Every motor needs its ratings, serial number and approvals where a fitter can read them from above. The place is a painted flat on top of the body, 35 mm wide between two weld grooves. Lengthwise it runs from 6.5 to 89 mm behind the mounting face, and a fine joint between two metal parts crosses it at 49 mm. Behind 89 mm the next casting rises.

The metal gets hot in use and is wiped with oily rags and mild cleaners. Nothing loads the label, but it must not lift at its corners over the motor's life. 6,000 a year, printed one by one with serial numbers.

Self-adhesive polyester film stands heat, oil and wiping better than paper, needs no rivet holes in a sealed body, and can be overprinted with serial numbers. PET film 0.2 mm thick is cut on a steel-rule die, which is cheap at this number.

The size is 68 by 32 mm. That leaves 1.5 mm to the weld groove on each side, so no edge hangs over a groove where a rag could catch it, and about 14 mm spare along the body for placing it by hand. It bridges the joint at 49 mm; the film is stiff enough to lie flat across a fine line. Corners have a 1 mm radius, because sharp ones lift first.

CAD program (build123d, mm):

```python
"""Rating label."""

from math import radians, sin, tan
from build123d import *

LABEL_L = 68
LABEL_W = 32
LABEL_T = 0.2


def all_round(quarter):
    half = quarter + [(-x, y, r) for x, y, r in reversed(quarter) if x]
    return half + [(x, -y, r) for x, y, r in reversed(half) if y]


LABEL_CORNERS = all_round([(LABEL_L / 2, LABEL_W / 2, 1)])


def corner_arcs(corners):
    """Start, middle and end of the arc at each corner; the corner itself where it is sharp."""
    points, arcs = [Vector(c[0], c[1]) for c in corners], []
    for k, (corner, p) in enumerate(zip(corners, points)):
        r = corner[2] if len(corner) > 2 else 0
        a, b = (points[k - 1] - p).normalized(), (points[(k + 1) % len(points)] - p).normalized()
        half = radians(a.get_angle(b)) / 2
        arcs.append([p + a * (r / tan(half)), p + (a + b).normalized() * (r / sin(half) - r), p + b * (r / tan(half))] if r else [p])
    return arcs


def outline(corners, plane=Plane.XY):
    arcs, edges = corner_arcs(corners), []
    for arc, following in zip(arcs, arcs[1:] + arcs[:1]):
        if len(arc) == 3:
            edges.append(Edge.make_three_point_arc(*arc))
        edges.append(Edge.make_line(arc[-1], following[0]))
    return plane * Face(Wire(edges))


with BuildPart() as label:
    extrude(outline(LABEL_CORNERS), LABEL_T)

result = label.part
```
